- One of two legs that hold a USB hub above a robot's roof; 20 a year.
- Datum: roof z = 0, hub's front face y = 0, rear +y.
- Hub: 120 x 22 x 18 mm. For each leg there is an M3 thread in its front face at z 32; the two are 72 mm apart. A supply plug enters from below, so the space under the hub stays open beyond the legs.
- Roof: an M3 thread at y 20, in line with the hub's thread.
- Plugs are pushed in from behind with up to 35 N. At an end socket nearly all of that, 34 N, lands on one leg.
- Dry weather, sun; dull finish.

Both threads lie in one plane, so an L with one bend joins them. The foot runs back under the hub, 30 mm long, and ends 8 mm behind it. Its screw is driven before the hub goes on. The upright stands against the hub's front face, where it backs the push of the plugs.

That push decides the sheet. It acts 30.5 mm above the foot: 34 × 30.5 = 1,040 N mm. On a leg 22 mm wide and 1.52 mm thick this gives about 122 MPa, against a yield near 190 for 5052-H32. In 1.21 mm sheet it would be about 195 MPa, and the leg would take a set.

The upright is 40 mm high, which leaves metal above the hole at 32 mm. Both holes are 3.4 mm and the free corners are rounded to 3 mm. The leg is laser cut, bent and anodised black.

The part in build123d (millimetres):

```python
"""Hub leg."""

import math
from build123d import *

SHEET = 1.52  # thickness of the leg's sheet
BEND_R = 2
M3_CLEAR = 3.4
ROOF_Z = 224
HUB_BAR_Z = 256
LEG_W = 22
LEG_H = 40
LEG_FOOT = 30
LEG_BOLT = 20


def skin_turns(path):
    """How far the path turns at each corner, in radians; to the right is positive."""
    ways = [math.atan2(b[1] - a[1], b[0] - a[0]) for a, b in zip(path, path[1:])]
    return [0, *[(a - b + math.pi) % math.tau - math.pi for a, b in zip(ways, ways[1:])], 0]


def bent_section(path, thick, radius=BEND_R):
    """The section of a bent sheet. path: the corners of one face; the metal lies to its right."""
    turns, corners = skin_turns(path), [Vector(*p) for p in path]
    ways = [(b - a).normalized() for a, b in zip(corners, corners[1:])]
    other = [p + Vector(w.Y, -w.X) * thick + w * thick * math.tan(turn / 2) for p, w, turn in zip(corners, [*ways, ways[-1]], turns)]
    with BuildSketch() as section:
        Polygon(*other, *corners[::-1], align=None)
        for near, far, turn in list(zip(corners, other, turns))[1:-1]:
            outside, inside = (near, far) if turn > 0 else (far, near)
            fillet(section.vertices().sort_by_distance(outside)[0], radius + thick)
            fillet(section.vertices().sort_by_distance(inside)[0], radius)
    return section.sketch


with BuildPart() as leg:
    extrude(Plane.YZ * bent_section([(LEG_FOOT, 0), (-SHEET, 0), (-SHEET, LEG_H)], SHEET), amount=LEG_W / 2, both=True)
    fillet(leg.edges().filter_by(Axis.Y).group_by(Axis.Z)[-1] + leg.edges().filter_by(Axis.Z).group_by(Axis.Y)[-1], 3)
    with Locations((0, LEG_BOLT)):
        Hole(M3_CLEAR / 2)
    with Locations(Location((0, 0, HUB_BAR_Z - ROOF_Z), (90, 0, 0))):
        Hole(M3_CLEAR / 2)

result = leg.part
```
